Inside the handle of a car charging connector, which itself lets water in, the crimped cores must stay dry between the contact carrier and the lead's jacket. This part encloses them. Datum: the end of the carrier's neck, on the axis, z towards the lead, mm.

- Neck: 47 across outside, 44 inside, free from z = -8.5 to 0.
- Lead: jacket 15 across, ending at z = 26; a cable tie 3.6 wide closes the part on it.
- Cores: up to 40 long, bowed into the space between.
- Handle bulkheads, 2.2 thick: a 51 hole centred at z = -4.7, which may press on the part, then holes of 45, 37, 28 and 18 at z = 8.5, 15.5, 23.5 and 38.5.
- Threaded on the lead first, then pulled over the neck.
- It must not slip off the neck towards the lead.
- IP44, -25 to +50 °C.
- 30,000 a year.

The handle's first bulkhead can do the clamping. Its 51 mm hole leaves 2 mm round the neck, and I put a cuff 2.5 mm thick there, so closing the handle squeezes it by a fifth. The cuff's bore is 46.4 mm, so it already grips the 47 mm neck before that.

A lip 2 mm high at the cuff's open end lies just in front of the bulkhead and cannot pass its hole. That keeps the boot from sliding off towards the lead. An inner step meets the end of the neck and shows when the cuff is fully on.

From 3 mm behind the step, a cone narrows over 25 mm. It leaves room for the bowed cores and passes the bulkheads' shrinking holes. It ends in a sleeve 8 mm long with a 14.2 mm bore, stretched over the 15 mm jacket and long enough for the tie.

EPDM stretches over the neck by hand and keeps its grip in the cold. The inside only narrows towards the lead, so the moulding core pulls straight out.

The model, in CadQuery:

```python
"""Boot. z runs towards the lead as in the brief, but the neck ends at z = 63, not 0."""

import cadquery as cq

LEAD_D = 15
NECK_D = 47
NECK_BORE = 43.6
NECK_END = 63
BOOT_WALL, BOOT_LIP, BOOT_Z, BOOT_BORE, GRIP_BORE = 2.5, 2, 55, NECK_D - 0.6, LEAD_D - 0.8
BOOT_INSIDE = [(BOOT_BORE, BOOT_Z), (BOOT_BORE, NECK_END), (NECK_BORE, NECK_END), (NECK_BORE, 66), (GRIP_BORE, 91), (GRIP_BORE, 99)]


def turned(*profile):
    """A round body from (diameter, z) corners."""
    return (
        cq.Workplane("XZ")
        .polyline([(d / 2, z) for d, z in profile])
        .close()
        .revolve(360, (0, 0, 0), (0, 1, 0))
    )


cuff = BOOT_BORE + 2 * BOOT_WALL

result = turned(*BOOT_INSIDE, *[(d + 2 * BOOT_WALL, z) for d, z in BOOT_INSIDE[:2:-1]], (cuff, NECK_END), (cuff, BOOT_Z + BOOT_LIP),
                (cuff + 2 * BOOT_LIP, BOOT_Z + BOOT_LIP), (cuff + 2 * BOOT_LIP, BOOT_Z))
```
